Three 18 mm cables leave a robot's turning frame and swing across to its moving arm. They need a fixed point just before they start to flex.

Datum: midway between two M8 threads, 44 mm apart, in a level pad on the frame. "Along" means along that row.
- A bought clamp, 80 × 30 mm, holds the cables side by side. Its two M6 threads are 40 mm apart, and its screws come from behind.
- Clamp centre: 87 mm along, 108 mm up. Its upright mounting face lies 19 mm to the side of the row, and the clamp stands on the row's side of it.
- The clamp's long side slopes at 43°, its higher end nearer the datum, so that the cables leave upward and outward.
- Cable pull: up to 50 N in any direction, repeated with each move.
- Painted machine, hosed down.
- Yearly need: 1,500.

Pad and clamp face stand at right angles, so one fold joins them. I use 4 mm pickled DD11, laser-cut, bent, tumbled and painted.

The foot is 76 mm wide and 40 mm deep, with 9 mm holes 16 mm from the start of the bend, which keeps the 13 mm screw heads on the flat. From the upright leg an arm about 33 mm wide leans out at 45° to the clamp. A full rectangle would reach the same point, but would fill the space beside the cables.

The arm ends in a head of about 76 × 27 mm, turned to the clamp's 43°, with two 6.6 mm holes. A pull square to the sheet is the worst case. At the arm's root it gives 50 N × 100 mm = 5 N m on a section modulus of 91 mm³, about 55 MPa. The pull returns with each move and may reverse. In reversed bending DC01 bears about 0.45 of its 270 MPa tensile strength, or 120 MPa, and the cut edge and inner corner at the root leave about 80 MPa of that. A 3 mm arm would see 98 MPa: under the yield, but over this limit by about a fifth, so that it might crack in service. DC01 ends at 3 mm, hence the DD11, a hot-rolled sheet of like strength. The head's corners are rounded to 3 mm.

The part in FreeCAD (millimetres):

```python
"""Harness bracket. The origin lies on the pad where the bend starts; the brief's datum is at (0, -16, 0), and the clamp lies toward -x."""

import FreeCAD as App
import Part
from FreeCAD import Vector
from math import cos, radians, sin, tan

CLEAR = {3: 3.4, 4: 4.5, 5: 5.5, 6: 6.6, 8: 9, 10: 11, 12: 13.5, 16: 17.5, 20: 22, 24: 28}


def polar(r, angle, about=(0, 0)):
    return about[0] + r * cos(radians(angle)), about[1] + r * sin(radians(angle))


def outline(points):
    """A face through corners (u, v) or (u, v, fillet radius)."""
    ends = []
    for k, p in enumerate(points):
        before, here, after = (Vector(q[0], q[1], 0) for q in (points[k - 1], p, points[(k + 1) % len(points)]))
        if len(p) == 2:
            ends.append([here])
            continue
        a, b = (before - here).normalize(), (after - here).normalize()
        half = a.getAngle(b) / 2
        ends.append([here + a * (p[2] / tan(half)), here + (a + b).normalize() * (p[2] / sin(half) - p[2]), here + b * (p[2] / tan(half))])
    edges = []
    for a, b in zip(ends, ends[1:] + ends[:1]):
        if len(a) == 3:
            edges.append(Part.Arc(*a).toShape())
        edges.append(Part.LineSegment(a[-1], b[0]).toShape())
    return Part.Face(Part.Wire(edges))


CLAMP_SCREWS = [(-20, 0), (20, 0)]
HARNESS_FOOT_SCREWS = [(-22, 0), (22, 0)]


def holes_at(spots, d):
    return [(u, v, d) for u, v in spots]


def plate(points, holes, t):
    """A flat plate on XY with its holes (u, v, diameter)."""
    blank = outline(points).extrude(Vector(0, 0, t))
    return blank.cut([Part.makeCylinder(d / 2, t, Vector(u, v, 0)) for u, v, d in holes])


SHEET_T, BEND_R = 4, 3  # 3 mm sheet would tire at the arm's root
SCREW_TO_BEND = 16
HARNESS_CLAMP = ((-87, 101), 43)


def clamp_holes(middle, angle):
    return holes_at([polar(u, angle, middle) for u, _ in CLAMP_SCREWS], CLEAR[6])


w, foot, angle = 76, 40, 90
foot_holes = holes_at([(u, -SCREW_TO_BEND) for u, _ in HARNESS_FOOT_SCREWS], CLEAR[8])
leg = [(38, 13), (-58, 109, 3), (-50, 117, 3), (-68, 137, 3), (-124, 85, 3), (-106, 65, 3), (-82, 87, 3), (-22, 25, 5), (-38, 13)]
leg_holes = clamp_holes(*HARNESS_CLAMP)


def leg_plane(angle):
    """The outer face of the leg, from where the bend ends."""
    y, z = polar(BEND_R + SHEET_T, angle - 90, (0, BEND_R + SHEET_T))
    return App.Placement(Vector(0, y, z), App.Rotation(Vector(1, 0, 0), angle))


half = w / 2
foot_plate = plate([(-half, 0), (-half, -foot, 4), (half, -foot, 4), (half, 0)], foot_holes, SHEET_T)

section = Part.Face(Part.makePolygon([
    Vector(-half, 0, 0), Vector(half, 0, 0), Vector(half, 0, SHEET_T), Vector(-half, 0, SHEET_T), Vector(-half, 0, 0)]))
bend = section.revolve(Vector(0, 0, SHEET_T + BEND_R), Vector(1, 0, 0), angle)

leg_plate = plate([(half, 0), *leg, (-half, 0)], leg_holes, SHEET_T)
leg_plate.Placement = leg_plane(angle)

result = foot_plate.multiFuse([bend, leg_plate]).removeSplitter()
Part.show(result)
```
